- Fixed axle of a support roller under heavy shafts; 72 a year.
- Datum: the middle of the roller. The roller turns on two bearings, 25 mm bore and 23 mm wide, which fill the space from 32 to 55 mm on each side.
- Two cheeks, 74.1 to 90 mm from the middle, hold its ends in 22 mm bores. Nothing may stand out beyond them.
- Roller raised: the cheeks alone carry 10 kN each.
- Roller lowered: the pin drops into 25.4 mm wide notches in iron walls, 58 to 74 mm from the middle, with 14 kN at each.
- The pin does not turn. Metal powder gets in.

The raised position decides the strength, because the support is farthest out: 10 kN x 38.5 mm = 385 N m. On the 25 mm seat beside the shoulder that gives about 250 MPa, steady and not alternating. The core of 16MnCr5 yields at about 600 MPa.

The pin steps down from the middle outward: 30 mm between the bearings, 25.02 mm on their seats and 22.04 mm at the ends. Each bearing therefore slides freely over the end before it is pressed home against its shoulder, and the cheeks stop against the next step. The interference is 0.02 mm in the bearings and 0.04 mm in the cheeks.

It is turned from bar, 180 mm long so that it ends flush with the cheeks. Then it is case hardened, so that the notches and trapped powder don't mark it, and the seats are ground. Small chamfers lead the parts on.

No inside corner is left sharp. A grinding wheel can't reach into a sharp one, and hardened steel cracks there first, at the bearing shoulders right where the bending is greatest. The corners at the bearing shoulders therefore have a radius of 0.6 mm, which clears the bearings' own 1 mm. The cheeks' bores have sharp edges, which a radius would hold off the step, so those corners have a relief groove 2 mm wide and 0.3 mm deep, itself rounded to 0.2 mm at the bottom. The cheek's load acts only 8 mm from there, and the 21.4 mm that the groove leaves sees about 80 MPa.

The part in build123d (millimetres):

```python
"""Roller pin."""

from build123d import *

PRESS = 0.02
ROLLER_W = 110
BLOCK_W = 180
CHEEK_T = 15.88
CHEEK_SEAT = BLOCK_W / 2 - CHEEK_T
ROLLER_BEARING = (25, 52, 23)  # 22205, sealed
PIN_D = 25
PIN_END_D = 22
PIN_SEAT_D = PIN_D + PRESS
PIN_END_SEAT_D = PIN_END_D + 2 * PRESS
SHOULDER_R = 0.6  # clears the bearings' own 1 mm
RELIEF_W, RELIEF, RELIEF_R = 2, 0.3, 0.2  # the grinding wheel runs out here, beside the cheeks
RELIEF_D = PIN_END_SEAT_D - 2 * RELIEF


def outline(points, radii=()):
    """A polygon, with the corners (index, radius) rounded."""
    with BuildSketch() as sketch:
        Polygon(*points, align=None)
        for k, r in radii:
            fillet(sketch.vertices().sort_by_distance((*points[k], 0))[0], r)
    return sketch.sketch


def turned(stack, bore=(), lead_in=0.5):
    """A turned body from stacks of (diameter, from z, to z) with z rising; a pair of diameters is a taper. Edges that stand out get a lead-in."""
    side = lambda steps: [p for d, z0, z1 in steps for p in zip((v / 2 for v in (d if isinstance(d, tuple) else (d, d))), (z0, z1))]
    inner = side(bore) if bore else []
    if not inner or inner[0][1] > stack[0][1]:
        inner = [(0, stack[0][1])] + [(0, p[1]) for p in inner[:1]] + inner
    if inner[-1][1] < stack[-1][2]:
        inner += [(0, inner[-1][1]), (0, stack[-1][2])]
    corners = [Vector(*p) for p in dict.fromkeys(side(stack) + inner[::-1])]
    points = []
    for before, corner, after in zip(corners[-1:] + corners, corners, corners[1:] + corners[:1]):
        a, b = corner - before, after - corner
        proud = corner.X > 0 and a.normalized().cross(b.normalized()).Z > 0.95 and min(a.length, b.length) > 2.5 * lead_in
        points += [corner - a.normalized() * lead_in, corner + b.normalized() * lead_in] if proud and lead_in else [corner]
    revolve(Plane.XZ * outline([(p.X, p.Y) for p in points]), Axis.Z)


PIN_SHOULDER = ROLLER_W / 2 - ROLLER_BEARING[2]
PIN_STACK = [(PIN_END_SEAT_D, -BLOCK_W / 2, -CHEEK_SEAT - RELIEF_W), (RELIEF_D, -CHEEK_SEAT - RELIEF_W, -CHEEK_SEAT),
             (PIN_SEAT_D, -CHEEK_SEAT, -PIN_SHOULDER), (PIN_D + 5, -PIN_SHOULDER, PIN_SHOULDER), (PIN_SEAT_D, PIN_SHOULDER, CHEEK_SEAT),
             (RELIEF_D, CHEEK_SEAT, CHEEK_SEAT + RELIEF_W), (PIN_END_SEAT_D, CHEEK_SEAT + RELIEF_W, BLOCK_W / 2)]

with BuildPart() as pin:
    turned(PIN_STACK, lead_in=0.5)
    # The inside corners: at the bearing shoulders, and at the bottom of the relief grooves
    fillet([e for e in pin.edges().filter_by(GeomType.CIRCLE) if abs(e.radius - PIN_SEAT_D / 2) < 0.01 and abs(abs(e.arc_center.Z) - PIN_SHOULDER) < 0.01], SHOULDER_R)
    fillet([e for e in pin.edges().filter_by(GeomType.CIRCLE) if abs(e.radius - RELIEF_D / 2) < 0.01], RELIEF_R)

result = pin.part
```
